We clamp a drone's motor plate to the end of its arm. This is the clamp's upper half, between tube and plate.

The arm is an eight-sided tube, 25 mm wide and 38 mm high, with corners cut by 7 mm. Its size varies by up to 0.15 mm a side. The plate's underside lies 21 mm above the tube's axis. M3 screws sit 16 mm either side of the axis, 8 mm in from the tube's end. From above, they hold the plate and enter by 7 mm. On the same lines, others come up through the lower half and reach 9 mm above the axis. The halves must never touch.

The rotor lifts 60 N, 38 mm beyond the screws. A second clamp sits 20 mm further in, so this one is pulled up with 60 x 58 / 20 = 174 N. Outdoors, with constant vibration. Order quantity: 480 a year.

Each screw line sees only 87 N, so grip and fit matter more than strength. I mill the half from 6061-T6, which holds a small thread and a true seat for the plate.

It is 39 mm wide and starts 0.75 mm above the axis. With a matching lower half, a 1.5 mm gap stays open, so the screws' force always goes into the tube. The bore is 0.15 mm clear at the tube's sides but meets its slanted faces, which centre it and stop it turning.

One M3 thread runs right through on each side. It takes the plate's screw from above and the clamp's from below, with 5 mm between their tips.

The piece is 12 mm long, 8 mm of it outward of the screws, so it ends flush with the tube and supports its rim. The crown over the tube is 2 mm thick. The sides stay plain outward of the screws. A 3 mm hole across each would have no use: nothing would be fixed in it, and the tube's side would close it off inside. Leaving both out also saves drilling from the side.

The part in build123d (millimetres):

```python
"""End saddle. The tube's axis is z, pointing out to the tube's end; y is up, and the screws' axes lie at z = 0."""

from build123d import *

SIDES = (1, -1)
M3_CLEAR = 3.4
TUBE_W, TUBE_H, TUBE_CORNER, TUBE_R = 25, 38, 7, 4
CLAMP_W, CLAMP_H, CLAMP_T, CLAMP_BOLTS = 39, 21, 8, 32
CLAMP_GAP = 1.5  # stays open on the smallest tube, so that the screws' torque, 0.5 N m, sets the grip
CLAMP_PLAY = 0.15  # beside the tube, so that a clamp bears on the slanted faces
END_CLAMP_T = 12  # the clamp at an arm's end
ROOT_H, FOOT_W, FOOT_T, FOOT_R, FOOT_SCREWS = 22.5, 59, 8, 3.2, 50  # for a clamp with feet, which this one lacks; only ROOT_H counts here, for the length of the drilled holes
KEY_D = 3
SHOULDER, CROWN = (11.8, 16), 7  # where the screws sit on a motor mount's cap, and half of its flat
M3_CORE = 2.5
CLAMP_THREAD = 12


def outline(corners, plane=Plane.XY):
    """A closed outline; a third number rounds that corner."""
    with BuildSketch(plane) as sketch:
        Polygon(*[corner[:2] for corner in corners], align=None)
        for x, y, *radius in corners:
            if radius:
                fillet(sketch.vertices().sort_by_distance((x, y, 0))[0], radius[0])
    return sketch.sketch


def octagon(width, height, across, along, radius=None):
    x, y = width / 2, height / 2
    half = [(x, along - y), (x, y - along), (x - across, y), (across - x, y)]
    return [(s * a, s * b, *([radius] if radius else [])) for s in SIDES for a, b in half]


def across(x, z):
    """For a round feature along y."""
    return Location((x, 0, z), (90, 0, 0))


feet = False
tapped = True
end = True

half, corner = [(CLAMP_W / 2, CLAMP_GAP / 2, 0.5)], TUBE_CORNER + CLAMP_PLAY
if feet:
    half += [(CLAMP_W / 2, ROOT_H - FOOT_T, FOOT_R), (FOOT_W / 2, ROOT_H - FOOT_T, 2), (FOOT_W / 2, ROOT_H, 0.5)]
elif tapped:
    half += [(CLAMP_W / 2, CLAMP_H, 0.5)]
else:
    half += [(CLAMP_W / 2, SHOULDER[1], 0.5), (*SHOULDER, FOOT_R), (CROWN, CLAMP_H, TUBE_R)]
with BuildPart() as clamp:
    with BuildSketch(Plane.XY.offset(-CLAMP_T / 2)):
        add(outline(half + [(-x, y, r) for x, y, r in reversed(half)]))
        add(outline(octagon(TUBE_W + 2 * CLAMP_PLAY, TUBE_H, corner, corner, TUBE_R)), mode=Mode.SUBTRACT)
    extrude(amount=END_CLAMP_T if end else CLAMP_T)
    with Locations(*[across(s * CLAMP_BOLTS / 2, 0) for s in SIDES]):
        Cylinder((M3_CORE if tapped else M3_CLEAR) / 2, 2 * ROOT_H, mode=Mode.SUBTRACT)
        if tapped:
            Cylinder(1.5, 2 * (CLAMP_GAP / 2 + CLAMP_THREAD if feet else CLAMP_H), mode=Mode.SUBTRACT)
    if feet:
        with Locations(*[across(s * FOOT_SCREWS / 2, 0) for s in SIDES]):
            Cylinder(2, 2 * ROOT_H, mode=Mode.SUBTRACT)
    if (feet or tapped) and not end:
        with Locations(across(0, 0)):
            Cylinder(KEY_D / 2, 2 * ROOT_H, mode=Mode.SUBTRACT)

result = clamp.part
```
